- Design the bracket that holds the rear left caster of a mobile robot and stops the skin from being kicked in.
- Datum: floor, midway between the drive wheels; x aft, y right, z up.
- Caster: swivel axis x = 245, y = -132; top plate 60 square at z = 100, four M6 on a 46 square. The wheel sweeps a radius of 63 about the axis and touches the floor up to 25 off it.
- Frame, to be welded to: wall face at x = 145, with a slot 40.6 wide and 4.6 high centred on y = -132, z = 102; base plate top at z = 30, ending at x = 172.
- Skin: inner face at y = -208, then a short bend and an arc of radius 168 about x = 180, y = -56, ending at x = 348. Back it within 3 mm near z = 100.
- A scanner fills y = -58 to 58. A hex key must reach its screw at x = 295, z = 106 from the left.
- Nothing above z = 120.
- Worst wheel load: 520 N.
- Yearly need: 200.

The caster hangs well beyond the base plate, so the bracket is a deep channel: 4 mm S355, laser-cut, folded and welded to wall and base.

The channel is 145 mm wide. Its legs' inner faces stand 67 and 70 mm from the swivel axis and clear the wheel's 63 mm sweep by 4 and 7. They stand on the base plate as far as x = 168, then taper up to z = 72 at x = 240, because the moment falls towards the caster.

Beyond the legs only the flat top carries. With the wheel trailing aft, 520 N acts 30 mm past them: 15.6 N m on a section 125 x 4 mm gives 47 MPa, against a yield of 355 MPa.

The top runs on as a nose that from x = 244 follows the skin 2 mm behind it, so a kick there lands on steel. A notch from x = 280 to 312 lets the hex key in, and a finger behind the notch continues the backing to y = -60. A 40 mm tab locates the bracket in the wall.

With both legs 67 mm from the axis and the nose's edge straight at y = -193, the bracket would miss the 3 mm backing: it would leave 5 mm along the leg, and up to 15 mm between x = 240 and 274. So the outer leg stands 3 mm further out, 2 mm behind the skin. It is welded from inside, as a bead outside would fill that gap. The nose widens behind a 4 mm relief, which the fold needs and which is too narrow for a shoe.

The part in build123d (millimetres):

```python
"""Left caster bridge."""

import math
from build123d import *

LENGTH = 700
WIDTH = 420
SIDE_HALF, CORNER_ANGLE, TIGHT_R, WIDE_R = 255, 33, 50, 170  # each corner: a tight bend, a short flat, a wide bend
CLEAR = {3: 3.4, 4: 4.5, 5: 5.5, 6: 6.6, 8: 9}
TAB_L = 2.5
BASE_Z = 25
BASE_T = 5
BASE_X = 172
BASE_TOP = BASE_Z + BASE_T
BACKING = 4  # the outer leg and the nose's rim lie this far inside the skin's outer face, so 2 behind its inner face
WALL_X = 142
WALL_T = 3
WALL_OUT = WALL_X + WALL_T
BRIDGE_T, BRIDGE_W, BRIDGE_LEG_END, BRIDGE_LEG_Z, BRIDGE_TAB = 4, 145, 240, 72, 40
BRIDGE_FINGER_Y, KEY_GAP_X0, KEY_GAP_X1, KEY_GAP_Y = 60, 280, 312, 104  # a gap in each nose lets a key reach the scanner's screw
CASTER_X = 245
CASTER_Y = 132
CASTER_H = 100
CASTER_HOLES = 46
BRIDGE_TOP = CASTER_H + BRIDGE_T
AFT = (1, 0, 0)
BOTH = (-1, 1)


def square_of(side):
    return [(a * side / 2, b * side / 2) for a in BOTH for b in BOTH]


def outline(points, radius=0, plane=Plane.XY):
    """A polygon with rounded corners."""
    with BuildSketch(plane) as shape:
        Polygon(*points, align=None)
        if radius:
            fillet(shape.vertices(), radius)
    return shape.sketch


def mirrored(half):
    """A closed outline from its half on the +y side."""
    return [(x, -y) for x, y in half] + half[::-1]


def folded(points, t, plane):
    """The section of a folded sheet about its mid-line; the inside radius is one thickness."""
    with BuildSketch(plane) as strip:
        with BuildLine():
            FilletPolyline(*points, radius=1.5 * t)
        trace(line_width=t)
    return strip.sketch


def plan(inset):
    """The body's outline seen from above, drawn in by inset."""
    end_half = WIDTH / 2 - (LENGTH / 2 - SIDE_HALF) * math.tan(math.radians(CORNER_ANGLE))
    half = [(-LENGTH / 2, end_half), (-SIDE_HALF, WIDTH / 2), (SIDE_HALF, WIDTH / 2), (LENGTH / 2, end_half)]
    with BuildSketch() as shape:
        Polygon(*mirrored(half), align=None)
        fillet([v for v in shape.vertices() if abs(v.X) < SIDE_HALF + 1], TIGHT_R)
        fillet([v for v in shape.vertices() if abs(v.X) > LENGTH / 2 - 0.01], WIDE_R)
        if inset:
            offset(amount=-inset)
    return shape.sketch


def block(x0, x1, y0, y1, z0, z1, mode=Mode.ADD):
    with Locations(((x0 + x1) / 2, (y0 + y1) / 2, (z0 + z1) / 2)):
        Box(abs(x1 - x0), abs(y1 - y0), abs(z1 - z0), mode=mode)


def holes(plane, points, d, depth=LENGTH):
    with Locations(plane), Locations(*points):
        Hole(d / 2, depth)


def pierce(sketch):
    """Cuts a sketch right through the piece."""
    extrude(sketch, amount=LENGTH, both=True, mode=Mode.SUBTRACT)


def make_right_caster_bridge():
    """A channel that stands on the base plate against the rear wall; its outer leg and its nose back the shell as far as the scanner."""
    t, rim = BRIDGE_T, WIDTH / 2 - BACKING
    near, far = rim - BRIDGE_W + t / 2, rim - t / 2  # the legs' mid-lines
    path = [(near, BASE_TOP), (near, BRIDGE_TOP - t / 2), (far, BRIDGE_TOP - t / 2), (far, BASE_TOP)]
    inner, outer = near + 2 * t, far - 2 * t
    with BuildPart() as bridge:
        extrude(folded(path, t, Plane.YZ.offset(WALL_OUT)), amount=BRIDGE_LEG_END - WALL_OUT, dir=AFT)
        pierce(outline([(BASE_X - 4, BASE_TOP), (BRIDGE_LEG_END, BASE_TOP), (BRIDGE_LEG_END, BRIDGE_LEG_Z)], plane=Plane.XZ))
        with BuildSketch(Plane.XY.offset(CASTER_H)) as nose:
            Polygon((BRIDGE_LEG_END, inner), (KEY_GAP_X0, inner), (KEY_GAP_X0, KEY_GAP_Y), (KEY_GAP_X1, KEY_GAP_Y), (KEY_GAP_X1, BRIDGE_FINGER_Y),
                    (LENGTH / 2, BRIDGE_FINGER_Y), (LENGTH / 2, WIDTH / 2), (BRIDGE_LEG_END + t, WIDTH / 2),
                    (BRIDGE_LEG_END + t, outer), (BRIDGE_LEG_END, outer), align=None)  # a bend relief, one thickness wide, parts the nose from the outer leg
            add(plan(BACKING), mode=Mode.INTERSECT)
            fillet([v for v in nose.vertices() if v.X > BRIDGE_LEG_END + 1 and v.Y < KEY_GAP_Y + 1], 4)
        extrude(amount=t)
        block(WALL_OUT - TAB_L, WALL_OUT, CASTER_Y - BRIDGE_TAB / 2, CASTER_Y + BRIDGE_TAB / 2, CASTER_H, BRIDGE_TOP)
        holes(Plane.XY, [(CASTER_X + x, CASTER_Y + y) for x, y in square_of(CASTER_HOLES)], CLEAR[6])
    return bridge.part


with BuildPart() as bridge:
    add(make_right_caster_bridge())
    mirror(about=Plane.XZ, mode=Mode.REPLACE)

result = bridge.part
```
